Each jointed electrode stand uses two of these bars, so 6,000 a year are needed. The bar turns on 3 mm pins, 170 mm apart, in forks 19.6 mm wide that leave 6 mm beyond each pin's centre. A second bar runs parallel on pivots offset by 17 mm, and its facing side lies 7 mm from its own pivot line. The two must meet, and so stop the movement, when they have folded by 34 to 35° from square. The bar carries up to 80 N along its length, as push or pull. It must also hold a 2.8 mm electrode cable on the side away from its partner, within 50 mm of one pin, so that a user can press the cable in and take it out without tools.

The bar is a channel in PA6-GF30, open towards its partner so that a plain core forms it. It is 19 mm wide and 12 mm high, with 2.5 mm walls. The flanges end 7 mm from the pivot line, so the bars meet at acos((7 + 7) / 17) = 34.6°.

The ends are solid round the 3.1 mm eyes, and each pin bears over the full 19 mm: 80 / (3 x 19) = 1.4 MPa. They reach 5 mm beyond the pins. Side slides form the eyes.

A hook 4 mm wide, 33 mm from one pin, holds the cable. Its 2.5 mm pocket squeezes the cable by 0.3 mm, and a barb keeps it in. The web has a 13.5 x 22 mm window below the hook. Through it the core reaches the hook's underside, which saves another slide, and the cable can dip into it to pass the barb. The two flanges left there still offer about 60 mm², so 80 N gives only 1.3 MPa.

CAD program (OpenSCAD, mm):

```openscad
// Arm.

$fn = 96;

WALL = 2.5;
PLAY = 0.2;
BAR_L = 170;
BAR_W = 19;
BAR_R = 5;
FLANGE = 7;
PIN_EYE = 3.1;
CLIP_Y = 33;
CLIP_WINDOW = [13.5, 22];
CLIP_L = 9;
CLIP_W = 4;
CLIP_T = 1.8;
CLIP_GAP = 2.5;
CLIP_H = 2.9;
EDGE_R = 0.6;
eps = 0.01;

inner = BAR_W / 2 - WALL;
root = CLIP_WINDOW[0] / 2;
under = BAR_R + CLIP_H;
barb = root - CLIP_GAP;
tip = root - CLIP_L;

function unit(v) = v / norm(v);

// The arc of radius r that rounds corner p between its neighbours a and b.
function corner_arc(a, p, b, r) =
    let (
        u = unit(a - p),
        v = unit(b - p),
        half = acos(u * v) / 2,
        centre = p + unit(u + v) * r / sin(half),
        start = p + u * r / tan(half) - centre,
        from = atan2(start[1], start[0]),
        sweep = -sign(cross(u, v)) * (180 - 2 * half),
        n = ceil($fn * abs(sweep) / 360)
    )
    [for (i = [0:n]) centre + r * [cos(from + sweep * i / n), sin(from + sweep * i / n)]];

// A face through corners [x, y] or [x, y, radius].
module rounded(corners) {
    n = len(corners);
    xy = [for (c = corners) [c[0], c[1]]];
    polygon([
        for (i = [0:n - 1])
            each len(corners[i]) == 3
                ? corner_arc(xy[(i + n - 1) % n], xy[i], xy[(i + 1) % n], corners[i][2])
                : [xy[i]]
    ]);
}

// The bar's side view, y to the right and z up.
module outline() {
    rounded([
        [BAR_L + BAR_R, -FLANGE, FLANGE],
        [BAR_L + BAR_R, BAR_R, BAR_R - PLAY],
        [-BAR_R, BAR_R, BAR_R - PLAY],
        [-BAR_R, -FLANGE, FLANGE]
    ]);
}

// The channel's core: drafted walls, rounded corners and a filleted top.
module room(corner_r = 1.2, top_r = 0.8, taper = 1) {
    height = FLANGE + BAR_R - WALL;
    zc = height - top_r;
    rc = corner_r - zc * tan(taper) - top_r / cos(taper);
    steps = 16;
    hull()
        for (x = [-inner + corner_r, inner - corner_r],
             y = [BAR_R - 1 + corner_r, BAR_L - BAR_R + 1 - corner_r])
            translate([x, y, -FLANGE])
                rotate_extrude()
                    polygon([
                        [0, -eps],
                        [corner_r + eps * tan(taper), -eps],
                        for (i = [0:steps])
                            let (a = taper + (90 - taper) * i / steps)
                            [rc + top_r * cos(a), zc + top_r * sin(a)],
                        [0, height]
                    ]);
}

module pin_hole(y) {
    translate([0, y, 0])
        rotate([0, 90, 0])
            cylinder(h = BAR_W + 2 * eps, d = PIN_EYE, center = true);
}

// A bar along y with its web on top; the channel is cored from below.
module bar() {
    difference() {
        hull()
            for (a = [0:7.5:90])
                rotate([90, 0, 90])
                    linear_extrude(BAR_W - 2 * EDGE_R * (1 - sin(a)), center = true)
                        offset(delta = -EDGE_R * (1 - cos(a)))
                            outline();
        room();
        pin_hole(BAR_L);
    }
}

// cable hook over the window
module hook() {
    translate([0, CLIP_Y, 0])
        rotate([90, 0, 0])
            linear_extrude(CLIP_W, center = true)
                rounded([
                    [root, BAR_R - eps],
                    [root + CLIP_T, BAR_R - eps],
                    [root + CLIP_T - PLAY, under + CLIP_T, 2],
                    [tip, under + CLIP_T, 0.8],
                    [tip, under],
                    [barb - 3, under],
                    [barb - 1, BAR_R + 1],
                    [barb, BAR_R + 1],
                    [barb, under, 1],
                    [root, under, 1]
                ]);
}

union() {
    difference() {
        bar();
        pin_hole(0);
        translate([-CLIP_WINDOW[0] / 2, CLIP_Y - CLIP_WINDOW[1] / 2, 0])
            cube([CLIP_WINDOW[0], CLIP_WINDOW[1], BAR_R + eps]);
    }
    hook();
}
```
